A servo motor's holding brake grips a thin steel disc, which must turn with the shaft yet slide along it. This hub joins the two.

Distances run rearward from a shoulder on the shaft.
- Shaft: 24.98 mm in diameter, key 8 × 7 × 16 mm whose top is 15.5 mm from the axis. The rear bearing's place begins at 28 mm, and a 1.2 mm circlip must fit before it.
- Disc: 2 mm thick, working from 7.7 to 9.7 mm, with a few tenths of slide. Its hole is cut to suit the hub.
- Brake magnet: bore 44 mm, from 16.1 mm rearward.
- Torque: 14.9 N m, either way.
- Assembly: disc and rear bearing arrive together, unseen, from the rear. The disc must be engaged before the bearing grips, 14.5 mm short of home.
- Volume: 12,000 a year.

Assembly sets the length. With the bearing 14.5 mm short of home, the disc's front face is 22.2 mm from the shoulder. A hub 24 mm long already reaches 1.8 mm into it. A chamfer over the last 1.2 mm of the teeth leads the disc on, once the shaft has been turned to bring teeth and gaps into line.

Twenty straight-flanked teeth, 37.5 mm at the root and 42 mm at the tip, pass the 44 mm magnet bore. At 14.9 N m they share about 750 N, or 37 N a tooth on the thin disc.

Teeth and keyway run straight through, so the hub is pressed and sintered in one stroke direction. Only the 25 mm bore and the chamfers are machined. The key's straight part takes 14.9 N m / 12.5 mm = 1,190 N, about 50 MPa. Over the keyway 2.6 mm of wall remains at the thinnest, under the tooth gaps.

The model, in CadQuery:

```python
"""Brake hub: z = 0 is its rear end, and z runs forward to the shaft's shoulder at z = 24."""

from math import radians, tan
import cadquery as cq

LEAD_IN = 0.5
HUB_BORE = 25
HUB_L = 24
HUB_TEETH = 20
HUB_ROOT_D = 37.5
HUB_TIP_D = 42
KEY_W = 8
KEY_HUB_DEPTH = 3.3

# The hub's straight-flanked teeth
root, tip = HUB_ROOT_D / 2, HUB_TIP_D / 2
crest = 0.8
foot = crest + (tip - root + 0.5) * tan(radians(30))
tooth = (
    cq.Workplane("XY")
    .polyline([(root - 0.5, -foot), (tip, -crest), (tip, crest), (root - 0.5, foot)])
    .close()
    .extrude(HUB_L)
    .val()
)
teeth = (
    cq.Workplane("XY")
    .polarArray(0, 0, 360, HUB_TEETH)
    .eachpoint(lambda loc: tooth.moved(loc))
)

# The chamfer at the mouth of the bore
body = (
    cq.Workplane("XY")
    .circle(root)
    .circle(HUB_BORE / 2)
    .extrude(HUB_L)
    .faces(">Z")
    .edges(cq.selectors.RadiusNthSelector(0))
    .chamfer(LEAD_IN)
)

key_h = HUB_BORE / 2 + KEY_HUB_DEPTH
keyway = (
    cq.Workplane("XY")
    .center(0, key_h / 2)
    .rect(KEY_W + 0.02, key_h)
    .extrude(HUB_L)
)

# leads the disc on
disc_lead = (
    cq.Workplane("XZ")
    .polyline([
        (HUB_ROOT_D / 2 + 0.2, 0),
        (HUB_TIP_D / 2 + 0.5, 0),
        (HUB_TIP_D / 2 + 0.5, 1.5),
    ])
    .close()
    .revolve(360, (0, 0, 0), (0, 1, 0))
)

result = body.union(teeth).cut(keyway).cut(disc_lead)
```
